This cover closes the back of a benchtop instrument's steel tower and lets about 25 W of heat out by convection. Positions are x from the middle and z above the bench, in mm.

- Opening: 347.6 wide between the side walls. The tower's top is at z 267; a rear flange hangs from it to z 251, behind the cover.
- M3 nuts, behind seats that lie in one plane: (-160, 13.3), (0, 13.3), (160, 69), (±140, 116), (-160, 257), (0, 257), (160, 257).
- The nuts at z 116 hold down an inner shelf, which pulls up with about 100 N in all. The shelf's top is at z 104.
- A mains panel runs from x 75 to the right wall, up to z 75. Its inlet, fuse and switch lie right of x 80 and below z 59 and stay accessible.
- An M10 signal socket at (-110, 60); a flush-head M4 earth stud at (150, 94), pressed into the cover and masked from the powder.
- On the left wall, nuts stand inward from z 190 up.
- No finger may reach in.
- 300 a year.

A flat cover with many openings suits laser cutting, so I use 1 mm steel, powder coated. Two side flanges, 10 mm deep, stiffen it and narrow the gaps along the walls. They run only from z 78 to 184, above the mains panel and below the nuts on the left wall. Over them the cover is 346 mm wide, which leaves 0.8 mm a side; elsewhere it is 341, which leaves 3.3.

The eight screw holes are 4.2 mm for M3, so that welding errors in the housing don't stop a screw. The shelf's 100 N is held by the clamping of two of them. The lower right corner is cut away from x 78 and below z 64: the cover laps the mains panel by 3 and 11 mm and leaves its inlet, fuse and switch free.

Air passes through three rows of 21 slots, 4 x 26 mm, about 63 cm² in all. One row lies below the shelf and two above it. At 4 mm wide, they keep fingers out.

CAD program (FreeCAD, mm):

```python
"""Rear cover."""

import FreeCAD as App
import Part
from FreeCAD import Vector

STUD_HOLE = 4
WIDTH = 350
SKIN = 1.2
INSIDE = WIDTH / 2 - SKIN
COVER_T, COVER_R = 1, 1.5
PANEL_X, PANEL_Z, SKIRT_LOW, SKIRT_SCREW_Z = 75, 75, 8, 13.3  # left and top edges of the mains panel; lower edge of the cover, and height of its lowest screws
COVER_Z, COVER_LAP, COVER_PLAY, COVER_HOLE = (SKIRT_LOW, 263), (3, 11), 0.8, 4.2
COVER_SCREW_X, SCREW_EDGE, HIGH_SCREW_Z = (-160, 0, 160), 6, 257
VENT, VENT_PITCH, VENTS, VENT_Z = (4, 26), 12, 21, (86, 200, 232)
SIGNAL_AT = (-110, 60)
COVER_STUD = (150, 94)
VALVE_AT = (335, 193)
TIE_X = (-140, 140)
TIE_Z = 116
SOCKET_HOLE = 10.2


def rounded_block(x, y, z, r):
    """A block from corner to corner, with its two upright edges at the high y rounded."""
    block = Part.makeBox(x[1] - x[0], y[1] - y[0], z[1] - z[0], Vector(x[0], y[0], z[0]))
    edges = [e for e in block.Edges if e.BoundBox.ZLength > 1 and abs(e.CenterOfMass.y - y[1]) < 1e-6]
    return block.makeFillet(r, edges)


def circles(d, places):
    return [Part.makeCylinder(d / 2, COVER_T, Vector(x, 0, z), Vector(0, -1, 0)) for x, z in places]


def slot(x, z):
    """An upright vent slot, centred on x, z."""
    r, end = VENT[0] / 2, VENT[1] / 2
    a, b = Vector(x - r, 0, z - end + r), Vector(x - r, 0, z + end - r)
    c, d = Vector(x + r, 0, z + end - r), Vector(x + r, 0, z - end + r)
    outline = Part.Wire([
        Part.LineSegment(a, b).toShape(),
        Part.Arc(b, Vector(x, 0, z + end), c).toShape(),
        Part.LineSegment(c, d).toShape(),
        Part.Arc(d, Vector(x, 0, z - end), a).toShape(),
    ])
    return Part.Face(outline).extrude(Vector(0, -COVER_T, 0))


SKIRT_NUTS = [(x, SKIRT_SCREW_Z) for x in COVER_SCREW_X if x < PANEL_X]
PANEL_NUTS = [(x, PANEL_Z - SCREW_EDGE) for x in COVER_SCREW_X if x > PANEL_X]
LOW_NUTS = SKIRT_NUTS + PANEL_NUTS
HIGH_NUTS = [(x, HIGH_SCREW_Z) for x in COVER_SCREW_X]
TIE_NUTS = [(x, TIE_Z) for x in TIE_X]

half, bend = INSIDE - COVER_PLAY, COVER_T + COVER_R
plate = Part.makeBox(2 * (half - bend), COVER_T, COVER_Z[1] - COVER_Z[0], Vector(bend - half, -COVER_T, COVER_Z[0]))

# side flanges, above the mains panel and below the nuts on the left wall
flange_z = (PANEL_Z + 3, VALVE_AT[1] - 9)
outer = rounded_block((-half, half), (-10, 0), flange_z, bend)
inner = rounded_block((COVER_T - half, half - COVER_T), (-10, -COVER_T), flange_z, COVER_R)
cover = plate.fuse(outer.cut(inner)).removeSplitter()

cuts = circles(COVER_HOLE, LOW_NUTS + HIGH_NUTS + TIE_NUTS)
cuts += circles(SOCKET_HOLE, [SIGNAL_AT])
cuts += circles(STUD_HOLE, [COVER_STUD])

# leaves the mains panel free
opening = Part.makeBox(WIDTH, COVER_T, PANEL_Z, Vector(PANEL_X + COVER_LAP[0], -COVER_T, -COVER_LAP[1]))
cuts.append(opening.makeFillet(3, [e for e in opening.Edges if e.BoundBox.YLength > COVER_T / 2]))

cuts += [slot((i - (VENTS - 1) / 2) * VENT_PITCH, z) for z in VENT_Z for i in range(VENTS)]

result = cover.cut(cuts)
Part.show(result)
```
